- Lower half of the case round a drone's flight controller. Datum: centre of its underside, z up.
- Circuit board 40 x 48 x 1.6 mm, underside at z = 5, with 2.5 mm holes at (±16, ±20).
- Board tongues pass out through the walls above z = 5. At x = 23: 8.4 wide at y = ±11.5. At x = -23: the same, and 10 wide at y = 0. At y = -27: 10.9 at x = -6 and 9.65 at x = 6.7. At y = 27: 12.15 at x = -6 and 9.65 at x = 7.
- Lid: 46 x 54 mm at z = 5, walls 2 mm, with an inner rebate 1.05 wide and 1.4 high. Its screw bosses stand over the board's holes; the 2.2 mm screws come from below, heads 4.2 x 1.8 mm.
- Beneath: foam tape 36 x 26 x 2 mm on a 1.6 mm plate with 3.2 mm holes at (±15.25, ±15.25). The case must sit square to the plate, yet take no vibration from it.
- 1,000 a year.

I mould the tray in ABS, in a plain two-plate tool. Every feature draws straight up or down, so no slide is needed.

Walls and floor are 2 mm. Four posts, 7 mm across at the top, hold the board at z = 5. From below each has a 4.6 mm recess that leaves 1.4 mm under the board, so the screw heads lie about 1.8 mm inside the underside and clear of the tape.

A lip 0.9 mm thick and 1.2 mm high stands in the lid's rebate with 0.15 mm of play. It is interrupted wherever a tongue of the board passes out.

Foam alone would let the case go down crooked. Two pegs at opposite corners of the plate's hole pattern line it up. They are 3.4 mm long, so they pass the 2 mm tape and enter the plate by 1.4 mm. They taper from 2.6 to 2.3 mm, so in the 3.2 mm holes they have about 0.4 mm all round, and the foam alone carries the case.

CAD program (build123d, mm):

```python
"""Controller tray."""

import math
from build123d import *

ON_FLOOR = (Align.CENTER, Align.CENTER, Align.MIN)
HANGING = (Align.CENTER, Align.CENTER, Align.MAX)
DRAFT = 1
PLATE_T = 1.6
BOARD_PATTERNS = (30.5, 45)  # square patterns of flight electronics, M3
CASE_WALL, CASE_R, CASE_EDGE, TRAY_H = 2, 4, 2.5, 5
CASE_LIP, CASE_PLAY = (0.9, 1.2), 0.15
POST_D, POST_SINK_D, POST_FLOOR, POST_HOLE = 7, 4.6, 1.4, 2.5
CONTROLLER_CASE, CONTROLLER_SCREWS = (46, 54, 17), (16, 20)
CONTROLLER_PEG_D, CONTROLLER_PEG_L = 2.6, 3.4  # two pegs line the case up in the plate's inner hole pattern, and clear it in flight
SOCKET_H = 4.25
SOCKET_PITCH = 1.25
SOCKET_ENDS = 4.5
USB_SOCKET = (5, 7.5, 2.5)  # micro-B
TONGUE_MARGIN = 0.7
PORTS = {"front right": (0, 11.5, 3), "front left": (180, -11.5, 3), "rear left": (180, 11.5, 3), "rear right": (0, -11.5, 3),
         "supply": (-90, -6, 5), "receiver": (-90, 6.7, 4), "reader": (90, -7, 4), "puck": (90, 6, 6)}
USB_PORT, USB_TONGUE = (180, 0), 10


def lean(height, draft=DRAFT):
    return height * math.tan(math.radians(draft))


def drafted(face, z0, z1, draft=DRAFT):
    """A face at z0, drawn to z1 and narrowing on the way."""
    with BuildPart(mode=Mode.PRIVATE) as body:
        with BuildSketch(Plane.XY.offset(z0) if z1 > z0 else Plane((0, 0, z0), (1, 0, 0), (0, 0, -1))):
            add(face if z1 > z0 else face.mirror(Plane.XZ))
        extrude(amount=abs(z1 - z0), taper=draft)
    return body.part


def rounded_rectangle(width, length, radius):
    with BuildSketch(mode=Mode.PRIVATE) as face:
        RectangleRounded(width, length, radius)
    return face.sketch


def socket_width(ways):
    return (ways - 1) * SOCKET_PITCH + SOCKET_ENDS


def case_outline(size, inset=0):
    return rounded_rectangle(size[0] - 2 * inset, size[1] - 2 * inset, CASE_R - inset)


def case_shell(size, z):
    """A drafted cup from the seam to z."""
    with BuildPart() as shell:
        add(drafted(case_outline(size), TRAY_H, z))
        fillet(shell.faces().sort_by(Axis.Z)[0 if z < TRAY_H else -1].edges(), CASE_EDGE)
        with BuildPart(mode=Mode.SUBTRACT) as room:
            add(drafted(case_outline(size, CASE_WALL), TRAY_H, z + math.copysign(CASE_WALL, TRAY_H - z)))
            fillet(room.faces().sort_by(Axis.Z)[0 if z < TRAY_H else -1].edges(), CASE_EDGE - CASE_WALL + 0.3)
    return shell.part


def tray(size, screws):
    with BuildPart() as body:
        add(case_shell(size, 0))
        with BuildSketch(Plane.XY.offset(TRAY_H)):  # lip that locates the lid
            add(case_outline(size, CASE_WALL - CASE_LIP[0]))
            add(case_outline(size, CASE_WALL), mode=Mode.SUBTRACT)
        extrude(amount=CASE_LIP[1])
        with GridLocations(2 * screws[0], 2 * screws[1], 2, 2):
            with Locations((0, 0, TRAY_H)):
                Cone(POST_D / 2 + lean(TRAY_H - 1), POST_D / 2, TRAY_H - 1, align=HANGING)
                Cylinder(POST_HOLE / 2, TRAY_H, align=HANGING, mode=Mode.SUBTRACT)
            Cone(POST_SINK_D / 2 + lean(TRAY_H), POST_SINK_D / 2, TRAY_H - POST_FLOOR, align=ON_FLOOR, mode=Mode.SUBTRACT)
    return body.part


def wall_place(heading, along):
    """On the outside of the controller's case, with x pointing out."""
    return Rot(0, 0, heading) * Pos(CONTROLLER_CASE[1 if heading % 180 else 0] / 2, along)


TONGUES = [(heading, along, socket_width(ways) + 2 * TONGUE_MARGIN, SOCKET_H) for heading, along, ways in PORTS.values()] + [(*USB_PORT, USB_TONGUE, USB_SOCKET[2])]
CONTROLLER_NOTCHES = [(heading, along, width + 2 * CASE_PLAY, PLATE_T + height + 0.4) for heading, along, width, height in TONGUES]

half = BOARD_PATTERNS[0] / 2
with BuildPart() as body:
    add(tray(CONTROLLER_CASE, CONTROLLER_SCREWS))
    for heading, along, width, height in CONTROLLER_NOTCHES:  # the lip leaves room for the board's tongues
        with Locations(wall_place(heading, along) * Pos(0, 0, TRAY_H)):
            Box(2 * CASE_WALL + 1, width, CASE_LIP[1], align=ON_FLOOR, mode=Mode.SUBTRACT)
    with Locations((half, half), (-half, -half)):
        Cone(CONTROLLER_PEG_D / 2 - 0.15, CONTROLLER_PEG_D / 2, CONTROLLER_PEG_L, align=HANGING)

result = body.part
```
